The needle of an autosampler is driven by a vertical screw behind a 2 mm sheet wall. One bracket holds this drive together, so that it can be built on the bench and hung on the wall. Heights are from the dowel line, the rest from the screw's axis.

- Wall's rear face: 21 in front.
- Two 3 mm dowels, 16 each side, pass through the wall and locate a guide block there. Its M4 screws are 8 each side at the same height.
- M4 screws at 9 each side, 36.25 up, clamp wall, bracket and a bearing block 39 wide.
- Motor plate: underside at 139.25, M3 screws from above at 37 each side, 4 in front and 12 behind.
- Carriage: 43 wide, reaching 15 behind. Its arm, 13 wide with 6.5 fillets where it leaves the carriage 16.5 in front, passes forward, sweeping heights 85 to 134.
- Slotted switch on the right, base 23 out, at 13.25 up: two M3 screws 19 apart vertically, and an 11 × 5 plug to pass.
- At a stall, 138 N acts upward 42.5 in front.
- 300 a year.

At a stall the offset force tips the drive: 138 × 42.5 / 103 gives about 57 N rearward at the motor plate. A flat plate would bend there. A channel with flanks 39 deep is stiff in that direction, and shields the carriage.

I bend it from 3 mm 5052-H32. It is 52 wide outside and 46 inside, so the carriage has 1.5 each side. Two tabs turn outward at the top to 44 from the axis. The motor plate lies on them, and its screws go into threads tapped in the tabs.

The arm's window is 19 wide, 3 more than the arm on each side, which leaves 0.4 at the nearest point of the fillets at its root. It starts 4 below the arm's lowest point and is open at the top.

The dowel holes are reamed to 2.97 for a press fit, because they alone place the guide block on the bracket. The screw holes are 4.5 and only clamp. The bearing block can sit 0.25 off in them; the needle's M4 screw has the same play in the carriage's arm, and takes that up. The right flank has the switch's two M3 threads and a slot for its plug. Two 8 mm holes opposite let a screwdriver through. The switch goes in first, because the drive's screw later stands in the way.

The part in FreeCAD (millimetres):

```python
"""Needle bracket. A channel behind the tower wall; the carriage's arm runs in its window. Its two dowels pass through the wall and locate the guide block.
The origin is on the screw's axis at the height of the bench, with y to the rear; the dowel line is at z = 162.75."""

import FreeCAD as App
import Part
from FreeCAD import Vector

WALL_T = 2
WALL_Y = 249
WALL_BACK = WALL_Y + WALL_T
WALL_SCREW_X, WALL_SCREW_Z = 9, 199
DOWEL_SEAT = 2.97
GUIDE_Z = 158
GUIDE_H = 9.5
GUIDE_SCREW_X, GUIDE_DOWEL_X, GUIDE_SCREW_Z = 8, 16, GUIDE_Z + GUIDE_H / 2
SCREW_Y = 272
BRACKET_T, BRACKET_W, BRACKET_Y, BRACKET_Z, BRACKET_WINDOW = 3, 52, 290, (155, 302), (19, 244)
BRACKET_TAB, BRACKET_TAB_Y, TAB_SCREW_X, TAB_SCREW_Y = 44, 262, 37, (268, 284)
WHEEL_T = 1
WHEEL_Z = 175.5
SENSOR_HOLES = 19
PLUG_SLOT = (14, 6.5)
CLEAR = {3: 3.4, 4: 4.5, 5: 5.5}


def pair(x, *rest):
    return [(-x, *rest), (x, *rest)]


def bent_sheet(section, run, inner, outer, thickness):
    """Bent sheet from its sharp section, inner radii one thickness. The bends are given by their inner and outer corners."""
    sheet = Part.Face(Part.makePolygon(section + section[:1])).extrude(run)
    for corners, radius in ((inner, thickness), (outer, 2 * thickness)):
        middles = [corner + run * 0.5 for corner in corners]
        edges = [e for e in sheet.Edges if any((e.CenterOfMass - m).Length < 0.01 for m in middles)]
        sheet = sheet.makeFillet(radius, edges)
    return sheet


TAB_SCREWS = [p for y in TAB_SCREW_Y for p in pair(TAB_SCREW_X, y - SCREW_Y)]
STALL_Z = WHEEL_Z + WHEEL_T / 2

half, (low, high) = BRACKET_W / 2, BRACKET_Z
front, back, knee = WALL_BACK - SCREW_Y, BRACKET_Y - SCREW_Y, high - 4 * BRACKET_T
inside = half - BRACKET_T

# channel
line = [Vector(-half, back, low), Vector(-half, front, low), Vector(half, front, low), Vector(half, back, low)]
rear = [Vector(inside, back, low), Vector(inside, front + BRACKET_T, low),
        Vector(-inside, front + BRACKET_T, low), Vector(-inside, back, low)]
channel = bent_sheet(line + rear, Vector(0, 0, high - 3 * BRACKET_T - low), rear[1:3], line[1:3], BRACKET_T)

# tabs
line = [Vector(half, back, knee), Vector(half, back, high - BRACKET_T), Vector(BRACKET_TAB, back, high - BRACKET_T)]
rear = [Vector(BRACKET_TAB, back, high), Vector(inside, back, high), Vector(inside, back, knee)]
tab = bent_sheet(line + rear, Vector(0, BRACKET_TAB_Y - BRACKET_Y, 0), line[1:2], rear[1:2], BRACKET_T)
bracket = channel.multiFuse([tab, tab.mirror(Vector(0, 0, 0), Vector(1, 0, 0))]).removeSplitter()

# window, open at the top
width, sill = BRACKET_WINDOW
window = Part.makeBox(width, BRACKET_T, high, Vector(-width / 2, front, sill))
window = window.makeFillet(3, [e for e in window.Edges
                               if abs(e.CenterOfMass.z - sill) < 0.01 and abs(e.CenterOfMass.x) > 1])
cuts = [window]

# screws and dowels
for x, z in pair(WALL_SCREW_X, WALL_SCREW_Z) + pair(GUIDE_SCREW_X, GUIDE_SCREW_Z):
    cuts.append(Part.makeCylinder(CLEAR[4] / 2, BRACKET_T, Vector(x, front, z), Vector(0, 1, 0)))
for x, z in pair(GUIDE_DOWEL_X, GUIDE_SCREW_Z):
    cuts.append(Part.makeCylinder(DOWEL_SEAT / 2, BRACKET_T, Vector(x, front, z), Vector(0, 1, 0)))
for x, y in TAB_SCREWS:
    cuts.append(Part.makeCylinder(1.5, BRACKET_T, Vector(x, y, high - BRACKET_T)))

# plug slot
r = PLUG_SLOT[1] / 2
end = PLUG_SLOT[0] / 2
c = end - r
slot = Part.Wire([
    Part.LineSegment(Vector(inside, -c, STALL_Z - r), Vector(inside, c, STALL_Z - r)).toShape(),
    Part.Arc(Vector(inside, c, STALL_Z - r), Vector(inside, end, STALL_Z), Vector(inside, c, STALL_Z + r)).toShape(),
    Part.LineSegment(Vector(inside, c, STALL_Z + r), Vector(inside, -c, STALL_Z + r)).toShape(),
    Part.Arc(Vector(inside, -c, STALL_Z + r), Vector(inside, -end, STALL_Z), Vector(inside, -c, STALL_Z - r)).toShape(),
])
cuts.append(Part.Face(slot).extrude(Vector(BRACKET_T, 0, 0)))

for z in (STALL_Z - SENSOR_HOLES / 2, STALL_Z + SENSOR_HOLES / 2):
    cuts.append(Part.makeCylinder(1.5, BRACKET_T, Vector(inside, 0, z), Vector(1, 0, 0)))
    # a driver reaches the stall switch's screws through these
    cuts.append(Part.makeCylinder(4, BRACKET_T, Vector(-half, 0, z), Vector(1, 0, 0)))

result = bracket.cut(cuts)
Part.show(result)
```
